A small live spindle supports the tail end of a shaft while splines are rolled on it, at about 100 rpm. It runs in two angular contact bearings 7204, mounted back to back, and we need the part that keeps their inner rings apart.

With zero at the rear bearing's inner side face, the front bearing's face is at 26 mm. The spindle's journal is 20 mm across and ends in an M20 x 1 thread, over which the part is fitted. The inner rings have 1 mm corners at the bore, and their side faces reach out to 28 mm diameter. A stationary spacer with a 40 mm bore lies between the outer rings, and the fitter matches its length to this part.

A shaft nut clamps the inner rings and this part against a shoulder; allow 5 kN. The space is greased and sealed. Quantity: 20 a year.

What matters here is the length. In a back-to-back pair the nut draws the inner rings together. A spacer longer than the one between the outer rings would leave play in the spindle, and a shorter one would load the balls more. So it is 26 mm long, and the outer spacer is matched to it.

It is a plain ring, turned from C45 bar. The outside is 27 mm, which keeps it within the inner rings' side faces and 6.5 mm clear of the stationary spacer all round. The bore is 20.2 mm, so it slides over the thread and journal. It needs no close fit there, because its end faces do the work.

The rings' corners leave a contact from 22 to 27 mm diameter, or 192 mm². At 5 kN that is 5,000 / 192 = 26 N/mm², which C45 bears easily without hardening.

The part in CadQuery (millimetres):

```python
"""Spindle spacer."""

import cadquery as cq

TAIL_BEARING_Y = (-992, -952)

TAIL_BEARING_BORE = 20  # bore
TAIL_BEARING_B = 14  # width
outer = 27
bore = TAIL_BEARING_BORE + 0.2
length = TAIL_BEARING_Y[1] - TAIL_BEARING_Y[0] - TAIL_BEARING_B

ring = cq.Workplane("XY").circle(outer / 2).circle(bore / 2).extrude(length)

result = ring
```
